- Guides the rear spar of a robot bird's right wing. It idles: the drive acts on another rocker further forward.
- Datum: shoulder axis, and the shoulder of the fixed pin. u is outward to the right, n up from the wing, y forward; mm.
- Pin: 4 mm journal, free for 15 forward of its shoulder, up to a clip. It takes two flanged ball bearings, 4 x 9 x 4 with a 1 mm flange.
- Rear spar: carbon tube, 4 mm outside, 370 long. Its inner end lies at u 27.9, y 6.5, n 27, and it points outward and 16.5° forward.
- The spar goes in from behind, without glue, and comes out for travel.
- It swings from 34° above level to 6° below, up to 5.5 times a second.
- Load: the rear spar's share of the wing's air and inertia loads, not yet measured. No torque.
- Low inertia matters. Five a year.

No drive force passes here, and every gram is swung 5.5 times a second. PA12 is light, and powder printing makes the skewed spar seat at no extra cost. Its strength is to be tested, as the load is not yet measured. Only the bearing seat is reamed, to 8.95 mm for a 9 mm bearing. The spar's slot has 0.1 mm of play, less than printing holds, so where it comes out tight it is filed until the tube slips in.

The hub is 14 mm across and 12 mm long. With the two bearing flanges it fills 14 of the 15 mm on the pin, so it floats 1 mm. The arm spreads from the hub to the spar and is hollowed from behind to a 1.1 mm floor. The pocket is open, so the powder falls out.

Two jaws, 45 mm long, hold the spar in a slot 4.1 mm wide and open to the rear. Chamfers at the mouth lead the tube in. One M3 screw crosses the jaws 3.9 mm behind the spar's axis. It pinches them on the tube without a hole through it, and bars the slot behind it. With the screw taken out, the tube slips free.

The model, in CadQuery:

```python
"""Right rear rocker. The shoulder axis is the y axis, which runs aft; the pin's shoulder lies at y = 81.5. Outward is -x, and z is up from the wing."""

from math import acos, atan2, cos, degrees, dist, radians, sin
import cadquery as cq

GLUE_PLAY = 0.1
CHAMFER = 0.3
LEAD_IN = 0.5
M3_CLOSE = 3.2
FLANGE_T = 1
REAR_BEARING = (4, 9, 4, 10.3, FLANGE_T)
NYLON_PRESS = 0.05
REAR_SEAT = REAR_BEARING[1] - NYLON_PRESS
LEVER = (37, 3)
REAR_HUB_Y = 68
REAR_HUB_L = 12
REAR_HUB_R = 7
REAR_ARM_R = 8
REAR_ROCKER_TOP = [(52, 21.5, 3), (30, 21.5, 3)]
REAR_POCKET, REAR_FLOOR = [(12.5, 1, 5.5), (37, 3, 6.7), (50.5, 20, 2.5), (30, 20, 2.5)], 1.1
REAR_SPAR_N = 27
WRIST = (352, -123)
REAR_SPAR = (4, 2.5)
REAR_SPAR_SWEEP = -16.5
REAR_SPAR_L = 370
FAN = {"long": (7, 30, 426), "short": (23.5, 28, 412), "rib": (70, 9, 284)}  # angle, gap at the wrist, length
RIB_JOINT_AT = 98
RIB_JOINT_GAP = 3
HOLDER_W = 11
REAR_HOLDER_L, REAR_HOLDER_T, REAR_HOLDER_OFF, REAR_SCREW_AT = 46, 9, 1.9, (38, 3.9)  # jaws' length plus 1, height, offset aft; the screw's place along and behind the spar


def polar(origin, length, angle):
    return origin[0] + length * cos(radians(angle)), origin[1] + length * sin(radians(angle))


def bearing_to(a, b):
    return degrees(atan2(b[1] - a[1], b[0] - a[0]))


def laid(start, angle, n):
    """Lying in a wing or tail panel, z along the rod."""
    return cq.Plane(
        origin=(*start, n),
        xDir=(*polar((0, 0), 1, angle - 90), 0),
        normal=(*polar((0, 0), 1, angle), 0),
    )


RIB_JOINT = polar(WRIST, RIB_JOINT_AT, FAN["rib"][0])
REAR_SPAR_ROOT = polar(RIB_JOINT, -RIB_JOINT_GAP - REAR_SPAR_L, REAR_SPAR_SWEEP)
REAR_SPAR_AT = laid(REAR_SPAR_ROOT, REAR_SPAR_SWEEP, REAR_SPAR_N)
PINCH_SCREW = REAR_SPAR_AT.toWorldCoords((-REAR_SCREW_AT[1], -REAR_HOLDER_T / 2, REAR_SCREW_AT[0])).toTuple()


def belt(y, discs):
    """The outline of a belt round discs (x, z, radius) that are listed anticlockwise."""
    normals = [bearing_to(a, b) - degrees(acos((a[2] - b[2]) / dist(a[:2], b[:2]))) for a, b in zip(discs, discs[1:] + discs[:1])]
    outline = cq.Workplane("XZ", origin=(0, y, 0))
    for k, disc in enumerate(discs):
        before, after = normals[k - 1], normals[k]
        start, middle, end = [polar(disc, disc[2], a) for a in (before, before + (after - before) % 360 / 2, after)]
        outline = outline.lineTo(*start) if k else outline.moveTo(*start)
        outline = outline.threePointArc(middle, end)
    return outline.close()


def make_left_rear_rocker():
    # The rear spar slips from behind between two jaws, which a screw pinches on it
    rear, slot = REAR_HUB_Y + REAR_HUB_L, REAR_SPAR[0] + GLUE_PLAY
    rocker = belt(rear, [(0, 0, REAR_HUB_R), (*LEVER, REAR_ARM_R), *REAR_ROCKER_TOP]).extrude(REAR_HUB_L)
    # The arm is hollowed from behind
    rocker = rocker.cut(belt(rear, REAR_POCKET).extrude(REAR_HUB_L - REAR_FLOOR))

    mouth = -REAR_HOLDER_OFF - HOLDER_W / 2
    jaws = (
        cq.Sketch()
        .push([(-REAR_HOLDER_OFF, 0)])
        .rect(HOLDER_W, REAR_HOLDER_T)
        .reset()
        .vertices()
        .fillet(1.5)
        .reset()
        .circle(slot / 2, mode="s")
        .polygon(
            [
                (0, -slot / 2),
                (0, slot / 2),
                (mouth + LEAD_IN, slot / 2),
                (mouth - LEAD_IN, slot / 2 + 2 * LEAD_IN),
                (mouth - LEAD_IN, -slot / 2 - 2 * LEAD_IN),
                (mouth + LEAD_IN, -slot / 2),
                (0, -slot / 2),
            ],
            mode="s",
        )
    )
    rocker = rocker.union(
        cq.Workplane(REAR_SPAR_AT).workplane(offset=-1).placeSketch(jaws).extrude(REAR_HOLDER_L - 1)
    )
    rocker = rocker.cut(
        cq.Workplane("XY", origin=PINCH_SCREW).circle(M3_CLOSE / 2).extrude(-REAR_HOLDER_T - 1)
    )
    for plane, y in (("XZ", REAR_HUB_Y), ("ZX", REAR_HUB_Y + REAR_HUB_L)):
        rocker = (
            rocker.copyWorkplane(cq.Workplane(plane, origin=(0, y, 0)))
            .pushPoints([(0, 0)])
            .cskHole(REAR_SEAT, REAR_SEAT + 2 * CHAMFER, 90)
        )
    return rocker


left = make_left_rear_rocker()

result = left.mirror("YZ")
```
